- Holds one of two fork-truck pockets, by which a robot is lifted.
- Datum: the middle one of three M16 screws, 75 mm apart, on a flat seat. They come from below through 26 mm of iron and are 45 mm long.
- Pocket: a steel tube 180 mm wide, 110 mm high and 420 mm long, parallel to the screw row. Its centre is 230 mm outboard of the row, 212 mm above the seat and 85 mm along the row.
- A swinging barrel, 324 mm across, must stay free. Its axis runs 55 mm inboard of the row and at least 205 mm above the seat.
- Load: 10 kN upward at the tube's centre, which is half the robot's weight times 1.5.
- Painted; 800 a year.

The barrel fills the direct way from seat to pocket, so the bracket has to go under it and up outside. One bent plate does this without a weld at the corner.

The load's lever to the screws is 230 mm, which makes 2,300 N m. At the screw row three threads leave 192 mm of a 240 mm wide plate. With 20 mm thickness that is 180 MPa, under the 225 MPa yield of S235 at this thickness. The foot reaches 40 mm inboard of the row as a heel, so the screws share 10 × 270 / 40 = 67.5 kN, or 22.5 kN each on average. The load also stands 85 mm along the row, which twists the foot with 850 N m. This adds 33 MPa of shear, so the plate sees 189 MPa in all, still under yield. The end screw on that side takes up to 850 / 150 = 5.7 kN more, about 28 kN.

The threads are in the plate itself, since a nut would be hard to hold under the barrel.

The inside bend radius is 45 mm. One and a half times the thickness, 30 mm, would be too tight: S235 of 20 mm wants at least 40 mm when bent cold, and 45 mm if the bend runs along the rolling direction, or its outside may crack. With 45 mm the blank may be cut from the plate either way, and the corner stays clear of the barrel. The upright's inner face stands 120 mm outboard, 13 mm clear of the barrel. Its outer face takes the tube's welds.

The model, in OpenSCAD:

```openscad
// Pocket outrigger.

$fn = 192;

POCKET_PLATE_W = 240;
POCKET_SCREWS = [-60, 15, 90];
POCKET_SCREW_Z = 503;
OUTRIGGER_Y = [365, 545];
OUTRIGGER_Z = 368;
OUTRIGGER_SCREW_Y = 405;
OUTRIGGER_T = 20;
TABLE_SCREW_D = 16;
eps = 1;

// A quarter bend about the origin, between +x and -y.
module bend_section(radius, thickness) {
    intersection() {
        difference() {
            circle(radius + thickness);
            circle(radius);
        }
        translate([0, -radius - thickness])
            square(radius + thickness);
    }
}

POCKET_PLATE_Z = [-26, 118];
OUTRIGGER_R = 45;  // inside the bend: the least for 20 mm S235, bent cold along the rolling direction

knee = OUTRIGGER_R + OUTRIGGER_T;
OUTRIGGER_FOOT = [OUTRIGGER_Y[0] - OUTRIGGER_SCREW_Y, OUTRIGGER_Y[1] - OUTRIGGER_SCREW_Y - knee];
OUTRIGGER_LEG = POCKET_SCREW_Z + POCKET_PLATE_Z[1] - OUTRIGGER_Z - knee;

module bracket_section() {
    translate([OUTRIGGER_FOOT[0], 0])
        square([OUTRIGGER_FOOT[1] - OUTRIGGER_FOOT[0], OUTRIGGER_T]);
    translate([OUTRIGGER_FOOT[1], knee]) {
        bend_section(OUTRIGGER_R, OUTRIGGER_T);
        translate([OUTRIGGER_R, 0])
            square([OUTRIGGER_T, OUTRIGGER_LEG]);
    }
}

difference() {
    rotate([90, 0, 90])
        linear_extrude(height = POCKET_PLATE_W, center = true)
            bracket_section();

    // table screws
    for (x = POCKET_SCREWS)
        translate([x - POCKET_SCREWS[1], 0, -eps])
            cylinder(d = TABLE_SCREW_D, h = OUTRIGGER_T + 2 * eps);
}
```
